The drone's parachute is thrown out through its belly. Design the housing. Datum: its middle, at the belly's outer face (x left, y aft, z up), in mm.

- Pack: 115 x 49 x 43, but only 44 wide between the door's rims.
- Pusher above it, 49.4 wide: travels 44 down, guided by a lug 4 wide, 16 high and 2.1 proud on each side at x 0. The lugs must stop at z 3.
- Lid: at z 64, held by four 2.2 screws through the sides at x ±12, z 60. Spring force 22 N.
- Door: 49 wide, on a 2 pin at x -64, z 3.3; opens 100° to a stop. A rim 2 wide along each side rises to z 9.5 and slopes down from x 14.5 to z 3 at x 58; from there a bar, also up to z 3, runs to the latch end at x 70.
- Latch servo: 22.8 x 12.2, long side along y, shaft down at x 79, y 0, 6.1 from the case's front end, ears resting at z 16.5, screws 27.8 apart. It holds 11 N.
- Camera strap, 20 wide: anchored behind, at x 15, z 42.
- Bridle legs: leave aft at x -42 and 50.

The floor is 6 thick; its opening runs from x -74 to 89 and y -28 to 28. The outer 0.6 of it is a skin, open only from x -69 to 71 and y -25 to 25, and along a slot 3.5 wide that runs aft from there for each bridle leg. 150 a year.

One housing has to carry guides, hinge, latch and strap in fixed relation. I print it in PA12 as one piece; moulding would need slides on several sides, for only 150 a year.

The inside is 116 x 50 mm, half a millimetre clear of the pack all round, with 0.9 mm walls. The rim stays at z 47, and only the middle of each side rises to the lid. There two grooves, 4.6 mm wide, guide the lugs with 0.3 mm of play a side. Their feet at z 3 stop the pusher.

Rails along both sides sit in the floor's opening and give glue area. At one end they carry the door's pin, and the end wall is cut back to a yoke that the open door strikes.

At the other end a 3 mm fork holds the servo, with a gusset under each side against the 11 N. A bar 2 x 5 mm takes the strap. Two notches, 7 mm wide, let the bridle peel out.

The model, in CadQuery:

```python
"""Canister."""

import cadquery as cq

SKIN_T = 0.6
MICRO_LENGTH, MICRO_WIDTH, MICRO_EAR_T, MICRO_PITCH, MICRO_AXIS = 22.8, 12.2, 2.5, 27.8, 6.1
EAR_HOLE = 2.4
PILOT = 1.7
FLOOR_Z = 6
STRAP_W = 20
CAMERA_X = 11
STRAP_Z, STRAP_BAR, STRAP_GAP = 42, (2, 5), 2  # the camera's strap turns under a bar on the housing
CHUTE_AT = (-4, 116)
CAN = (116, 50, 64)
CAN_RIM = 47
CAN_WALL = 0.9
CAN_LUG = 3
CAN_END = CAN[0] / 2
DOOR_END = CAN_END + 12
DOOR_PLAY = 0.5
DOOR_RIM, DOOR_BAR = (2, 9.5), 3  # the door's rim along each side, and the bar at its latch end
KNUCKLE_X, KNUCKLE_R, PIN_D = -CAN_END - 6, 3.3, 2
YOKE_GAP = 2.6
YOKE_H = 14
PUSHER_TOP = 63
PUSHER_DOWN = 44
GUIDE, GUIDE_PLAY = (4, 1.8, 16), 0.3  # a lug on each side runs in a groove, 1.8 past the housing's inside face
RELEASE_X = CAN_END + 21
RELEASE_Z = 19
SHELF_T = 3
BOSS_X = 12
BOSS_Z = CAN[2] - 4
BOSS_D = 5.5
BRIDLE_X = 44
BRIDLE_NOTCH = 12.5
LUG_FOOT = PUSHER_TOP - GUIDE[2] - PUSHER_DOWN
STRAP_BAR_Y = CAN[1] / 2 + CAN_WALL + STRAP_GAP


def area(xs, ys, z=0):
    """A rectangle between two x and two y."""
    size = abs(xs[1] - xs[0]), abs(ys[1] - ys[0])
    return cq.Workplane("XY", origin=(sum(xs) / 2, sum(ys) / 2, z)).rect(*size)


def both(size):
    return -size / 2, size / 2


SHELF_Z = RELEASE_Z - MICRO_EAR_T

length, width, height = CAN
end = CAN_END + CAN_WALL
strap = CAMERA_X - CHUTE_AT[0]

can = area(both(2 * end), both(width + 2 * CAN_WALL), SKIN_T).extrude(CAN_RIM - SKIN_T).edges("|Z").fillet(2)

# the side walls rise to the lid
can = can.union(
    cq.Workplane("XZ")
    .polyline([(x, CAN_RIM) for x in both(4 * BOSS_X)] + [(-x, height) for x in both(2 * BOSS_X + 8)])
    .close()
    .extrude(width / 2 + CAN_WALL, both=True)
)

# two rails that sit in the floor
can = can.union(area((KNUCKLE_X - 4, DOOR_END), both(width + 2 * CAN_LUG), SKIN_T).extrude(FLOOR_Z))
can = can.union(area((KNUCKLE_X - 4, 2 - end), both(width + 2 * CAN_LUG), SKIN_T).extrude(YOKE_H))

# the backs of the grooves
can = can.union(
    area(both(GUIDE[0] + 2 * GUIDE_PLAY + 2 * CAN_WALL), both(width + 2 * CAN_LUG), SKIN_T).extrude(height - SKIN_T)
)

# the bar for the camera's strap
strap_bar = (
    area([strap + x for x in both(STRAP_W + 7)], (width / 2, STRAP_BAR_Y + STRAP_BAR[0]), STRAP_Z)
    .extrude(STRAP_BAR[1])
    .cut(
        area([strap + x for x in both(STRAP_W + 1)], (width / 2 + CAN_WALL, STRAP_BAR_Y), STRAP_Z)
        .extrude(STRAP_BAR[1])
    )
)
can = can.union(strap_bar)

# and a rib under its outer end
can = can.union(
    area([strap + STRAP_W / 2 + x for x in (1.5, 2.5)], (width / 2, width / 2 + CAN_LUG), STRAP_Z)
    .extrude(FLOOR_Z - STRAP_Z)
)

can = can.cut(area(both(length), both(width)).extrude(height).edges("|Z").fillet(1))
can = can.cut(area((-length, KNUCKLE_X + YOKE_GAP), both(width)).extrude(height))
can = can.cut(area((-length, 0), both(width)).extrude(2 * KNUCKLE_R + 0.5))
for side in (1, -1):  # room for the door's rims
    can = can.cut(
        area((-length, 0), (side * width / 2, side * (width / 2 - DOOR_RIM[0] - 2 * DOOR_PLAY)))
        .extrude(DOOR_RIM[1] + DOOR_PLAY)
    )
can = can.cut(area((0, length), both(width)).extrude(DOOR_BAR + 2 * DOOR_PLAY))  # room to press the door past its latch
can = can.cut(area((end, length), both(width)).extrude(SHELF_Z))

# a fork for the release servo
can = can.union(area((end - 0.5, RELEASE_X + 5), both(width + 2 * CAN_WALL), SHELF_Z).extrude(-SHELF_T))
servo_middle = MICRO_AXIS - MICRO_LENGTH / 2
ear_holes = cq.Workplane("XY", origin=(RELEASE_X, 0, SHELF_Z)).pushPoints(
    [(0, -servo_middle - x) for x in both(MICRO_PITCH)]
)
can = can.union(ear_holes.circle(BOSS_D / 2 + 0.5).extrude(-8))
can = can.cut(ear_holes.circle(PILOT / 2).extrude(-8))
can = can.cut(
    area(
        (RELEASE_X - MICRO_WIDTH / 2 - 0.3, length),
        (-MICRO_AXIS - 0.3, MICRO_LENGTH - MICRO_AXIS + 0.3),
    ).extrude(SHELF_Z)
)

for y in both(width + CAN_WALL):  # two gussets
    can = can.union(
        cq.Workplane("XZ", origin=(0, y, 0))
        .polyline([
            (end - 3, FLOOR_Z),
            (DOOR_END, FLOOR_Z),
            (RELEASE_X + 5, SHELF_Z - SHELF_T),
            (RELEASE_X + 5, SHELF_Z),
            (end - 3, height / 2),
        ])
        .close()
        .extrude(CAN_WALL / 2, both=True)
    )

can = can.cut(
    cq.Workplane("XZ")
    .pushPoints([(x, BOSS_Z) for x in both(2 * BOSS_X)])
    .circle(EAR_HOLE / 2)
    .extrude(width, both=True)
)

# the pusher's lugs run in two grooves
can = can.cut(
    area(both(GUIDE[0] + 2 * GUIDE_PLAY), both(width + 2 * GUIDE[1] + 2 * GUIDE_PLAY), LUG_FOOT).extrude(height)
)

can = can.cut(
    cq.Workplane("XZ").center(KNUCKLE_X, KNUCKLE_R).circle(PIN_D / 2 + 0.05).extrude(width, both=True)
)

# the bridle peels out of two notches
can = can.cut(
    cq.Workplane("XY")
    .pushPoints([(x - CHUTE_AT[0], width / 2) for x in both(2 * BRIDLE_X + 4)])
    .rect(7, 3 * CAN_LUG)
    .extrude(BRIDLE_NOTCH)
)

result = can
```
